A removable carrier with a graphics card is lowered into a server between fixed parts. It needs a guide along one side, which also keeps the card's lower edge in line.

Datum: x 0 at the carrier's side, y 0 at its front end, z 0 on the chassis floor; mm.

- The carrier is 257.5 long; its side is 9 high in one bay and up to 21 in the other. It is lowered along -z by hand and should have a few tenths of play.
- The card's lower edge runs along the far side of the guide, from x 1.5 outward. Its underside is at z 1.9.
- Hand forces only; the carrier has its own fixings.
- The floor is 1 thick and has two 3.1 rivet holes for the guide, countersunk from below, at x 13.3 and y -0.5 and 250.5.
- Immersed in oil at up to 35 °C.
- Two in each server, 4,000 a year.

Between carrier and card there is 1.5 for the guide, so it is a single upright sheet: 1.0 galvanised steel standing at x 0.3 to 1.3. That gives the carrier 0.3 of play.

The web is 23 high, 2 above the taller carrier side, so the carrier meets it before it reaches the floor. It is 265 long and guides the whole side.

The foot is bent away from the carrier and lies under the card, where 1.9 is free and the sheet takes 1.0. A rivet near each end holds it; their tails must stay under 0.9. The foot is 23.5 wide, which steadies the web against a push from the side, and its free corners are rounded by 2.

A plain angle with two holes needs no tool of its own: it is cut by laser and bent once.

The model, in FreeCAD:

```python
"""Low bracket.

x 0 is the web's face toward the card, 1.3 from the carrier's side. The carrier's front end is at y -439.5, and the top of the chassis floor at z 1.
"""

import FreeCAD as App
import Part
from FreeCAD import Vector

T = 1  # sheet, and its inside bend radius
RIVET_HOLE = 3.1


def edge_at(shape, x, y, z):
    return min(shape.Edges, key=lambda e: e.CenterOfMass.distanceToPoint(Vector(x, y, z)))


profile = [(-T, T), (22.5, T), (22.5, 2 * T), (0, 2 * T), (0, 24), (-T, 24)]
wire = Part.makePolygon([Vector(x, -182, z) for x, z in profile + profile[:1]])
bracket = Part.Face(wire).extrude(Vector(0, -(447 - 182), 0))

bracket = bracket.makeFillet(2 * T, [edge_at(bracket, -T, -314.5, T)])
bracket = bracket.makeFillet(T, [edge_at(bracket, 0, -314.5, 2 * T)])
bracket = bracket.makeFillet(2, [edge_at(bracket, 22.5, y, 1.5 * T) for y in (-447, -182)])

for y in (-440, -189):
    bracket = bracket.cut(Part.makeCylinder(RIVET_HOLE / 2, 3 * T, Vector(12, y, 0)))

result = bracket
Part.show(result)
```
